Two shafts in a robot wrist lie 200 mm apart and are linked through an idler halfway, of module 2.5 with 40 teeth; each shaft needs the same gear, turning at shaft speed and passing 57 N m at peak. The shaft has a 17 mm involute spline of module 0.5 with 32 teeth and a pressure angle of 20°, which ends in a 7 mm neck before a shoulder; from the face of the sealed 6902 bearing at the shaft's end, that shoulder is 20 mm away, the idler's teeth span 1 to 13 mm, and another gear turns independently from 15 mm onward, with a 25 mm recess, 6 mm deep, round the shaft. A fixed cover is flush with the bearing's face, grease surrounds everything, and 2,000 gears a year are required.

Equal speed at 100 mm centres means 40 teeth of module 2.5, the same as the idler. The peak tooth force is 57 / 0.05 = 1,140 N, or 38 MPa over a 12 mm face before the form factor. The teeth stand 1 mm off the cover and 2 mm off the neighbouring gear.

A 12 mm gear alone could tilt between bearing and shoulder, so its hub is 20 mm long and fills that space. It is 23 mm across and turns inside the neighbour's 25 mm recess with 1 mm all round. The last 7 mm reach over the neck where the shaft's spline cutter runs out.

At the bearing the first 0.5 mm of the hub is turned down to 18.5 mm, with its edge barely broken, so that it touches the inner ring alone. A plain end would be 22.2 mm across inside its chamfer, but the inner ring is only about 18.8 mm, so the hub would turn against the standing seal with no more than the seal's slight setback between them.

The splined bore is broached. 16MnCr5 is case hardened for the flanks, which are then ground to keep the play in the train small.

CAD program (FreeCAD, mm):

```python
"""Cross gear. The bearing's face lies at z = -104, and the shaft's shoulder 20 mm above it."""

import math
import FreeCAD as App
import Part
from FreeCAD import Vector

UP = Vector(0, 0, 1)
PRESSURE_ANGLE = 20
BACKLASH = 0.05
SPLINE = {  # involute, by nominal diameter; relief: the neck in which the hob runs out; the teeth have a gear hob's full depth
    15: dict(module=0.5, teeth=28, relief=7), 17: dict(module=0.5, teeth=32, relief=7)}
SPLINE_SHIFT = -0.1
SPLINE_PLAY = 0.03


def evenly(count, first=0):
    return [first + 360 * k / count for k in range(count)]


EAR_MODULE, EAR_TEETH, EAR_WIDE = 2.5, 40, 12
EAR_FACE = -104
BEND_PLANE = -103
SPINDLE = 15
CROSS_SPLINE = 17
NECK = SPLINE[SPINDLE]["relief"]  # a splined hub reaches over it to its shoulder


def turned(points):
    """A closed profile through corners (radius, z), revolved about z."""
    corners = [Vector(r, 0, z) for r, z in points]
    profile = Part.Face(Part.makePolygon(corners + corners[:1]))
    return profile.revolve(Vector(0, 0, 0), UP, 360)


def tip_diameter(module, teeth):
    return module * (teeth + 2)


def flank(module, teeth, backlash):
    """One side of the tooth gap on +x, from root to past the tip, as the hob's rack generates it."""
    radius, angle, nose = module * teeth / 2, math.radians(PRESSURE_ANGLE), 0.38 * module
    half, deep = math.pi / 4 * module + backlash / 2, 1.25 * module - nose
    centre = half - deep * math.tan(angle) - nose / math.cos(angle)
    rack = [(centre + nose * math.cos(a), deep + nose * math.sin(a), a) for a in (math.pi / 2, math.radians(45), angle)]
    past_tip = math.sqrt((radius + 1.05 * module) ** 2 - (radius * math.cos(angle)) ** 2) - radius * math.sin(angle)
    rack += [(half - d * math.tan(angle), d, angle) for d in (-0.1 * module, -past_tip * math.sin(angle))]
    points = []
    for u, d, normal in rack:
        s = d / math.tan(normal)
        r, turn = math.hypot(s, radius - d), math.atan2(s, radius - d) - (s - u) / radius
        points.append((r * math.cos(turn), r * math.sin(turn)))
    return points


def hob(module, teeth, start, end, backlash=BACKLASH):
    """The gaps between involute teeth, with a gap on +x."""
    side = flank(module, teeth, backlash)
    one = [Vector(x, y, start) for x, y in side]
    other = [Vector(x, -y, start) for x, y in side]
    outside = Vector(one[-1].x + module, 0, start)
    gap = Part.Face(Part.Wire([
        Part.Arc(other[0], other[1], other[2]).toShape(),
        Part.Arc(other[2], other[3], other[4]).toShape(),
        Part.makeLine(other[4], outside),
        Part.makeLine(outside, one[4]),
        Part.Arc(one[4], one[3], one[2]).toShape(),
        Part.Arc(one[2], one[1], one[0]).toShape(),
        Part.makeLine(one[0], other[0])])).extrude(UP * (end - start))
    return [gap.rotated(Vector(0, 0, 0), UP, a) for a in evenly(teeth)]


def spline_bore(size):
    return size - 3 * SPLINE[size]["module"]


def splined_bore(size, start, end):
    """Broached along z, with a tooth on +x."""
    module, teeth, angle = SPLINE[size]["module"], SPLINE[size]["teeth"], math.radians(PRESSURE_ANGLE)
    pitch, side = module * teeth / 2, []
    for radius in (pitch - 0.6 * module, pitch + 0.2 * module, size / 2):
        rolled = math.acos(pitch * math.cos(angle) / radius)
        half = (math.pi / 2 + 2 * SPLINE_SHIFT * math.tan(angle)) / teeth + math.tan(angle) - angle - math.tan(rolled) + rolled
        side.append((radius, math.degrees(half + SPLINE_PLAY / 2 / radius)))
    space = [(radius, -half) for radius, half in side] + side[::-1]
    corners = []
    for middle in evenly(teeth, 180 / teeth):
        for radius, half in space:
            a = math.radians(middle + half)
            corners.append(Vector(radius * math.cos(a), radius * math.sin(a), start))
    return Part.Face(Part.makePolygon(corners + corners[:1])).extrude(UP * (end - start))


CROSS_HUB = dict(d=23, end=BEND_PLANE + EAR_WIDE + NECK, nose=(18.5, 0.5))  # nose: diameter and length; it touches the bearing's inner ring, and clears the seal

end = BEND_PLANE + EAR_WIDE
top = CROSS_HUB["end"]
nose, step = CROSS_HUB["nose"][0] / 2, EAR_FACE + CROSS_HUB["nose"][1]
hub = CROSS_HUB["d"] / 2
tip = tip_diameter(EAR_MODULE, EAR_TEETH) / 2
bore = spline_bore(CROSS_SPLINE) / 2
edge, lead = 0.4, 0.1  # chamfers

gear = turned([
    (bore + edge, EAR_FACE), (nose - lead, EAR_FACE), (nose, EAR_FACE + lead), (nose, step),
    (hub - lead, step), (hub, step + lead), (hub, BEND_PLANE),
    (tip - edge, BEND_PLANE), (tip, BEND_PLANE + edge), (tip, end - edge), (tip - edge, end),
    (hub, end), (hub, top - edge), (hub - edge, top),
    (bore + edge, top), (bore, top - edge), (bore, EAR_FACE + edge)])
# the seam of the turned faces lies in a space of the spline and in a gap of the gear
gear = gear.rotated(Vector(0, 0, 0), UP, 1.5 * 360 / SPLINE[CROSS_SPLINE]["teeth"])
gear = gear.cut(splined_bore(CROSS_SPLINE, EAR_FACE, top))
gear = gear.cut(hob(EAR_MODULE, EAR_TEETH, BEND_PLANE, end))

result = gear
Part.show(result)
```
